- Closes the gear room of a small servo and mounts it. Datum: case centre, z from the case's underside, output towards +x; mm.
- Below: a 28.5 x 14.4 shell, corners R1.3, seam z 17.5, with a spigot 0.5 high set in 0.55.
- Mount: bearers 29 apart, top at z 19.6; M3 screws on 35.2 x 7.1.
- Ball bearing 8 x 2 at x 7.1, underside z 24.65, about 50 N sideways. Its 5.02 shaft passes upwards; the horn needs it free above z 27.6.
- Hardened 1.2 pins at x -0.8 and -7.1, tops z 26.2; up to 71 N sideways.
- Gears fill up to z 24.5; the widest is 11.9, about x 7.1, up to z 22.05.
- Output lug, 2.2 wide, radius 5, z 22.05 to 24.35: stop it 95° each side of +x, at 0.40 N m.
- Four 1.4 screws from below, at x ±12.55, y ±5.5, end at z 22.7.
- Label 9.6 x 12.8.
- Yearly need: 100,000.

Bearing seat, pin sockets and stops must agree with each other, so one core forms them all. The piece is moulded in PA6-GF30 and parted at the flanges' underside.

- The bearing seat is 8 mm, size for size, in a 9.6 mm boss. It is 2.15 mm deep, which leaves 0.15 mm of end play.
- The pin sockets are also size for size. At 71 N over 1.2 x 1.28 mm the worst sees 46 MPa, for moments only.
- Two 1.8 mm stop ribs run into the side walls. The lug meets them over 0.68 x 2.05 mm at 4.54 mm radius: 0.40 N m gives 88 N, or 63 MPa.
- Flanges are 2.1 mm thick, with a gusset at each root. Their 3.4 mm holes open to the ends through 1.6 mm slots.
- Walls are 0.9 mm round the gears. Both raised pads are cored from inside to avoid thick lumps.
- Screws form their threads in 1.2 mm pilots.

The part in build123d (millimetres):

```python
"""Top shell."""

from math import radians, tan
from build123d import *

LENGTH, WIDTH, CORNER_R = 28.5, 14.4, 1.3
UPPER_SEAM = 17.5
SHOULDER = 26.0
SEAM_BREAK, EDGE_R, BLEND_R = 0.1, 0.2, 0.25
DRAFT, PAD_DRAFT = 0.6, 3
BROW_X, BROW_DROP = -11.0, 0.9  # the shoulder curves down at the motor end
FLANGE_LENGTH, FLANGE_Z, FLANGE_T = 39.7, 19.6, 2.1
MOUNT_D, MOUNT_SLOT, MOUNT_PITCH_X, MOUNT_PITCH_Y = 3.4, 1.6, 35.2, 7.1
GUSSET_T, GUSSET_L, GUSSET_H = 0.8, 1.4, 2.0
PAD_TOP = 27.1
LABEL_PAD_X, LABEL_PAD_L, LABEL_PAD_W, LABEL_PAD_R = -6.5, 9.8, 13.0, 0.7
LABEL_T = 0.1
OUTPUT_PAD_W, OUTPUT_PAD_BACK, OUTPUT_PAD_R = 13.2, 6.2, 1.2
RING_D, RING_TOP_D, RING_TOP, RING_BLEND_R = 9.9, 8.4, 27.6, 0.5
HUMP_D, HUMP_TOP = 2.6, 27.0
OUTPUT_X, LAST_CENTRES = 7.1, 7.9
FIRST_CENTRES = 6.3
MIDDLE_X = OUTPUT_X - LAST_CENTRES
MOTOR_X = MIDDLE_X - FIRST_CENTRES
TRAVEL = 95
PLAY = 0.12  # across the case's spigots and pockets
FIT = PLAY / 2
END_PLAY, PASSING = 0.15, 0.1  # along a gear's axis; left beside a gear that has floated up
GAP = END_PLAY + PASSING
WALL = 1.0
GEAR_WALL = 0.9
RIB = 0.8
ROOT_R = 0.25
LEAD_IN, SMALL_LEAD_IN = 0.3, 0.15  # chamfers at seats, and at pin holes
LAP_INSET, LAP_H = 0.55, 0.5  # spigot and rebate at both seams
SCREW_INSET = 1.7
PILOT_D = 1.2
PILOT_TOP = 24.4
CORNER_BOSS_R = 1.5
DECK_Z, DECK_T = 15.0, 0.8
DECK_TOP = DECK_Z + DECK_T
SOCKET_BOSS_D = 2.9
THRUST_H = 0.15
SOCKET_Z = 24.65  # underside of the pin sockets and the bearing seat in the top shell
STOP_T, STOP_R, STOP_END_R = 1.8, 4.2, 6.75
SHAFT_HOLE_D, RING_RELIEF_D, RING_RELIEF_H = 5.1, 7.0, 0.1
PIN_D = 1.2
PIN_TOP = 26.2
FIRST_Z, FIRST_FACE = DECK_TOP + THRUST_H, 0.8
SECOND_Z, SECOND_FACE = FIRST_Z + FIRST_FACE + GAP, 1.1
THIRD_Z = SECOND_Z + SECOND_FACE + GAP
THIRD_PINION_H = 3.95
OUTPUT_FACE = 4.5
OUTPUT_Z = THIRD_Z + THIRD_PINION_H - GAP - OUTPUT_FACE
LUG_W = 2.2
BEARING_D = 8
BEARING_W = 2
SLOPE = tan(radians(DRAFT))
SCREW_X, SCREW_Y = LENGTH / 2 - SCREW_INSET, WIDTH / 2 - SCREW_INSET
CORNERS = [(sx * SCREW_X, sy * SCREW_Y) for sx in (-1, 1) for sy in (-1, 1)]
UP = (Align.CENTER, Align.CENTER, Align.MIN)


def level(z):
    return Plane.XY.offset(z)


def rims(part, z, d, x=0, y=0):
    """The round edges of diameter d about (x, y) at height z."""
    circles = part.edges().filter_by(GeomType.CIRCLE)
    return [e for e in circles if abs(e.radius - d / 2) < 0.01 and (e.arc_center - Vector(x, y, z)).length < 0.01]


def outline(z, inset=0.0):
    """The case's plan at height z, drawn in by inset all round."""
    with BuildSketch(level(z)) as plan:
        RectangleRounded(LENGTH - 2 * inset, WIDTH - 2 * inset, CORNER_R - inset)
    return plan.sketch


def room(mouth, floor, inset=WALL, boss_r=CORNER_BOSS_R):
    """A shell's hollow, drafted from its mouth to its floor, with a screw boss joined into each corner."""
    with BuildPart() as hollow:
        with BuildSketch(level(mouth)):
            Rectangle(LENGTH - 2 * inset, WIDTH - 2 * inset)
            with GridLocations(LENGTH, WIDTH, 2, 2):
                RectangleRounded(2 * (SCREW_INSET + boss_r), 2 * (SCREW_INSET + boss_r), boss_r, mode=Mode.SUBTRACT)
        extrude(amount=floor - mouth)
        draft(hollow.faces().filter_by(Plane.XY, reverse=True), level(mouth), DRAFT if floor > mouth else -DRAFT)
        fillet(hollow.edges().group_by(Axis.Z)[-1 if floor > mouth else 0], ROOT_R)
    return hollow.part


def brow(drop):
    """The side view of all that lies above the shoulder, lowered by drop."""
    top, end = SHOULDER - drop, -LENGTH / 2
    with BuildSketch(Plane.XZ) as side:
        with BuildLine():
            curve = TangentArc((BROW_X, top), (end, top - BROW_DROP), tangent=(-1, 0))
            Polyline(curve @ 1, (end - 1, top - BROW_DROP), (end - 1, top + 2), (BROW_X, top + 2), curve @ 0)
        make_face()
    return side.sketch


def output_pad(z, inset=0.0):
    """The D-shaped pad round the output, drawn in by inset all round."""
    half = OUTPUT_PAD_W / 2 - inset
    with BuildSketch(level(z)) as pad:
        with BuildLine():
            nose = ThreePointArc((OUTPUT_X, -half), (OUTPUT_X + half, 0), (OUTPUT_X, half))
            back = OUTPUT_X - OUTPUT_PAD_BACK + inset
            FilletPolyline(nose @ 1, (back, half), (back, -half), nose @ 0, radius=OUTPUT_PAD_R - inset)
        make_face()
    return pad.sketch


flange_top, label_top = FLANGE_Z + FLANGE_T, PAD_TOP - LABEL_T
roof, pad_foot = SHOULDER - WALL, SHOULDER - WALL / 2
with BuildPart() as shell:
    # body, drafted from the flanges' underside, with its rounded shoulder
    extrude(outline(FLANGE_Z), amount=SHOULDER - FLANGE_Z, taper=DRAFT)
    extrude(brow(0), amount=WIDTH, both=True, mode=Mode.SUBTRACT)
    shoulder = shell.faces().filter_by(lambda face: face.normal_at().Z > 0.5)
    fillet(shoulder.edges().filter_by(lambda edge: abs(edge.center().X - BROW_X) > 0.01), EDGE_R)
    extrude(outline(UPPER_SEAM), amount=FLANGE_Z - UPPER_SEAM)
    chamfer(shell.edges().group_by(Axis.Z)[0], SEAM_BREAK)

    # flanges with slotted mounting holes
    with BuildPart() as flange:
        with BuildSketch(level(FLANGE_Z)):
            RectangleRounded(FLANGE_LENGTH, WIDTH, CORNER_R)
        extrude(amount=FLANGE_T, taper=DRAFT)
        fillet(flange.edges().group_by(Axis.Z)[-1], EDGE_R)
    with BuildSketch(level(FLANGE_Z)):
        with GridLocations(MOUNT_PITCH_X, MOUNT_PITCH_Y, 2, 2):
            Circle(MOUNT_D / 2)
        with GridLocations(FLANGE_LENGTH, MOUNT_PITCH_Y, 2, 2):
            Rectangle(FLANGE_LENGTH - MOUNT_PITCH_X, MOUNT_SLOT)
    extrude(amount=FLANGE_T, mode=Mode.SUBTRACT)

    # a blend, which runs on round the corners, and a gusset at the root of each flange
    wall_x = LENGTH / 2 - (FLANGE_T + BLEND_R / 2) * SLOPE
    with BuildPart() as blend:
        extrude(outline(FLANGE_Z), amount=FLANGE_T + 2 * BLEND_R, taper=DRAFT)
        extrude(outline(flange_top, -2 * BLEND_R), amount=-BLEND_R)
        fillet(blend.faces().filter_by(Plane.XY).sort_by(Axis.Z)[-2].inner_wires()[0].edges(), BLEND_R)
        with Locations((0, 0, FLANGE_Z)):
            Box(FLANGE_LENGTH, WIDTH - 2 * BLEND_R, 2 * FLANGE_T, align=UP, mode=Mode.INTERSECT)
    gusset_x = wall_x - GUSSET_H * SLOPE
    with BuildSketch(Plane.XZ):
        Polygon((-wall_x - GUSSET_L, flange_top), (wall_x + GUSSET_L, flange_top),
                (gusset_x, flange_top + GUSSET_H), (-gusset_x, flange_top + GUSSET_H), align=None)
    extrude(amount=GUSSET_T / 2, both=True)

    # label pad, output pad, and the hump over the middle pin
    with BuildSketch(level(pad_foot)):
        with Locations((LABEL_PAD_X, 0)):
            RectangleRounded(LABEL_PAD_L, LABEL_PAD_W, LABEL_PAD_R)
    extrude(amount=label_top - pad_foot)
    sides = shell.faces().filter_by(lambda face: face.bounding_box().max.Z > label_top - 0.01)
    fillet(sides.edges().filter_by(lambda edge: edge.bounding_box().max.Z < SHOULDER + 0.01), BLEND_R)
    with BuildPart() as pad:
        extrude(output_pad(SHOULDER), amount=PAD_TOP - SHOULDER)
        draft(pad.faces().filter_by(Plane.XY, reverse=True), level(SHOULDER), PAD_DRAFT)
    foot = shell.edges().filter_by_position(Axis.Z, SHOULDER - 0.01, SHOULDER + 0.01)
    fillet(foot.filter_by(lambda edge: output_pad(SHOULDER).face().is_inside(edge @ 0.5, 0.01)), EDGE_R / 2)
    fillet(shell.edges().group_by(Axis.Z)[-1], EDGE_R)
    with BuildPart(Location((MIDDLE_X, 0, SHOULDER))) as hump:
        Cylinder(HUMP_D / 2, HUMP_TOP - SHOULDER, align=UP)
        fillet(hump.edges().sort_by(Axis.Z)[-1], EDGE_R)

    # low ring round the shaft
    with BuildSketch(Plane.XZ.shift_origin((OUTPUT_X, 0, 0))):
        with BuildLine():
            crown = TangentArc((RING_TOP_D / 2, RING_TOP), (RING_D / 2, PAD_TOP), tangent=(1, 0))
            Polyline(crown @ 1, (0, PAD_TOP), (0, RING_TOP), crown @ 0)
        make_face()
    revolve(axis=Axis((OUTPUT_X, 0, 0), (0, 0, 1)))
    fillet(rims(shell, PAD_TOP, RING_D, OUTPUT_X), RING_BLEND_R)

    # gear room, cored on up into both pads, and the rebate
    with BuildPart(mode=Mode.SUBTRACT):
        add(room(UPPER_SEAM, roof, GEAR_WALL))
        extrude(brow(WALL), amount=WIDTH, both=True, mode=Mode.SUBTRACT)
        with BuildSketch(level(roof)):
            with Locations((LABEL_PAD_X, 0)):
                RectangleRounded(LABEL_PAD_L - 2 * WALL, LABEL_PAD_W - 2 * WALL, LABEL_PAD_R)
        extrude(amount=label_top - WALL - roof)
        extrude(output_pad(roof, RIB), amount=SHOULDER - roof)
    extrude(outline(UPPER_SEAM, LAP_INSET - FIT), amount=LAP_H, mode=Mode.SUBTRACT)

    # pin bosses, bearing boss with its ribs, and the two stops
    with BuildSketch(level(SOCKET_Z)):
        with Locations((MIDDLE_X, 0), (MOTOR_X, 0)):
            Circle(SOCKET_BOSS_D / 2)
        with Locations((OUTPUT_X, 0)):
            Circle(BEARING_D / 2 + RIB)
    extrude(amount=SHOULDER - SOCKET_Z)
    with BuildSketch(level(roof)):
        with Locations((OUTPUT_X, 0)):
            Rectangle(OUTPUT_PAD_W - RIB, RIB)
    extrude(amount=SHOULDER - roof)
    stop_z = OUTPUT_Z + OUTPUT_FACE + GAP
    with BuildSketch(level(stop_z)):
        for side in (-1, 1):
            with Locations(Location((OUTPUT_X, 0), side * TRAVEL) * Location((STOP_R, side * (LUG_W + STOP_T) / 2))):
                Rectangle(STOP_END_R - STOP_R, STOP_T, align=(Align.MIN, Align.CENTER))
    extrude(amount=SHOULDER - stop_z)

    # bearing seat (MR85), relieved over the inner ring, and pin sockets, all size for size; screw pilots
    with Locations((OUTPUT_X, 0, SOCKET_Z)):
        Cylinder(BEARING_D / 2, BEARING_W + END_PLAY, align=UP, mode=Mode.SUBTRACT)
        Cylinder(RING_RELIEF_D / 2, BEARING_W + END_PLAY + RING_RELIEF_H, align=UP, mode=Mode.SUBTRACT)
        Cylinder(SHAFT_HOLE_D / 2, RING_TOP - SOCKET_Z, align=UP, mode=Mode.SUBTRACT)
    chamfer(rims(shell, SOCKET_Z, BEARING_D, OUTPUT_X), LEAD_IN)
    with Locations((MIDDLE_X, 0, SOCKET_Z), (MOTOR_X, 0, SOCKET_Z)):
        Cylinder(PIN_D / 2, PIN_TOP + PASSING - SOCKET_Z, align=UP, mode=Mode.SUBTRACT)
    chamfer([e for x in (MIDDLE_X, MOTOR_X) for e in rims(shell, SOCKET_Z, PIN_D, x)], SMALL_LEAD_IN)
    with Locations(*[(x, y, UPPER_SEAM) for x, y in CORNERS]):
        Cylinder(PILOT_D / 2, PILOT_TOP - UPPER_SEAM, align=UP, mode=Mode.SUBTRACT)
    chamfer([e for x, y in CORNERS for e in rims(shell, UPPER_SEAM + LAP_H, PILOT_D, x, y)], SMALL_LEAD_IN)

result = shell.part
```
